One middle plate holds this small robot together. From its centre, x runs lengthwise and y across. M3 columns clamp it at x ±43 and ±82, y ±56. Two cross members lie on top at x ±62.5, each held by M3 screws 7.5 mm either side of its centreline at y ±40 and ±53. Under each end they have a rib, 6 mm wide and 3.9 mm deep, from y 32 outward. On its centreline each has two spare 4.5 mm holes for M4 screws, at y ±21.5, which must go on through the plate. Circuit boards stand on M3 columns at (±45, -4), (±45, 41), (±20, -20) and (±20, -40); a rear panel bolts on at (81.5, -11) and (81.5, 46.5). Wires rise from below in three places: around (0, -30) for the motors, at x ±20 to ±32.5, y -11.5 for the encoders, and at x 81.4, y -1 to 17 for the supply, where a 10.2 x 5.2 mm connector must also pass. Motors lie 2 mm below the underside. Each wheel pushes up with 5.5 N, and 16.5 N in a knock. Users want spare M3 holes. 150 a year, indoors.

The plate has many openings but modest loads, because the cross members stiffen it where the wheels push. I print it in PLA, 175 x 123 x 3 mm, on its top face. The nut pockets then open upward and need no support.

Eighteen pockets, 5.8 mm across flats and 1.2 mm deep, stop the nuts of cross members and panel from turning while the screws are driven from above. They leave 1.8 mm of plate under the clamp. They also lift the nuts away from the motors.

Four slots, 6.3 mm wide and open at the plate's edge, take the ribs with 0.3 mm of play and keep the axles square.

Each group of wires has its own opening: 32 x 24 mm for the motors, two of 26 x 8 mm for the encoders, and 5.5 x 23 mm for the supply, just wide enough for the connector on edge. There are twelve spare M3 holes. Four of them hold a board, and most of the others lie under the boards, so they mainly serve a changed layout.

CAD program (CadQuery, mm):

```python
"""Drive deck."""

import cadquery as cq
import math

DECK_L, DECK_W, DECK_T = 175, 123, 3
COLUMN_INSET = 5.5
INNER_X, OUTER_X, COLUMN_Y = 43, DECK_L / 2 - COLUMN_INSET, DECK_W / 2 - COLUMN_INSET
M3_CLEAR = 3.4
M4_CLEAR = 4.5
POCKET_AF, POCKET_DEPTH = 5.8, 1.2
SPARE_Y = 21.5
SPARE_HOLES = [(20, 20), (20, 40), (27.5, 26.5)]
WINDOW, WINDOW_Y = (32, 24), -30.5  # way of the motor wires under the driver
SUPPLY_Y = 8  # middle of the four supply wires on their way aft
SUPPLY_SLOT = (5.5, 23)
SLOT, SLOT_X, SLOT_Y = (26, 8), 28.5, -11.5  # ways of the encoder wires
AXLE_X = 62.5
BOLT_PITCH_X = 15
BOLT_PITCH_Y = 13
DECK_BOLT_Y = 46.5
RIB_W = 6
RIB_Y = (32, 81)
RIB_RAMP = 3
RIB_PLAY = 0.3
CONTROLLER_HOLES = [(x, y) for x in (-45, 45) for y in (-4, 41)]
PANEL_T = 2.1
PANEL_BOLT_X = 6
PANEL_BOLT_Y = (-11, 46.5)
FUSE_HOLDER = (15, 9, 8)
FUSE_X = DECK_L / 2 - PANEL_T - FUSE_HOLDER[2] / 2


def four(x, y):
    """A place and its mirror images in both middle planes."""
    return [(i * x, j * y) for i in (-1, 1) for j in (-1, 1)]


def bolts(y):
    """The two groups of four holes at y and -y along a cross bar."""
    return [(i, side * y + j) for side in (-1, 1) for i, j in four(BOLT_PITCH_X / 2, BOLT_PITCH_Y / 2)]


def on_both_axles(places):
    return [(side * AXLE_X + x, y) for side in (-1, 1) for x, y in places]


INNER_COLUMNS, OUTER_COLUMNS = four(INNER_X, COLUMN_Y), four(OUTER_X, COLUMN_Y)
DECK_BOLTS = on_both_axles(bolts(DECK_BOLT_Y))
PANEL_BOLTS = [(DECK_L / 2 - PANEL_BOLT_X, y) for y in PANEL_BOLT_Y]
SPARE_GRID = [place for hole in SPARE_HOLES for place in four(*hole)]
M3_HOLES = INNER_COLUMNS + OUTER_COLUMNS + DECK_BOLTS + SPARE_GRID + CONTROLLER_HOLES + PANEL_BOLTS


def windows(places, length, width, radius):
    """Plugs for rounded rectangular openings through the deck."""
    return cq.Workplane("XY").pushPoints(places).rect(length, width).extrude(DECK_T).edges("|Z").fillet(radius)


pocket = (
    cq.Workplane("XY")
    .polygon(6, POCKET_AF / math.cos(math.pi / 6))
    .extrude(POCKET_DEPTH)
    .rotate((0, 0, 0), (0, 0, 1), 30)
    .val()
)
pockets = cq.Workplane("XY").pushPoints(DECK_BOLTS + PANEL_BOLTS).eachpoint(lambda place: pocket.moved(place))

deck = (
    cq.Workplane("XY")
    .box(DECK_L, DECK_W, DECK_T, centered=(True, True, False))
    .pushPoints(M3_HOLES)
    .circle(M3_CLEAR / 2)
    .cutThruAll()
    .pushPoints(four(AXLE_X, SPARE_Y))
    .circle(M4_CLEAR / 2)
    .cutThruAll()
    .cut(windows([(0, WINDOW_Y)], *WINDOW, 3))
    .cut(windows([(-SLOT_X, SLOT_Y), (SLOT_X, SLOT_Y)], *SLOT, 2))
    .cut(windows([(FUSE_X, SUPPLY_Y)], *SUPPLY_SLOT, 1))
    .cut(  # for the bars' ribs
        windows(
            four(AXLE_X, DECK_W / 2),
            RIB_W + RIB_PLAY,
            DECK_W - 2 * (RIB_Y[0] - RIB_RAMP / 2),
            RIB_RAMP / 2,
        )
    )
    .cut(pockets)
)

result = deck
```
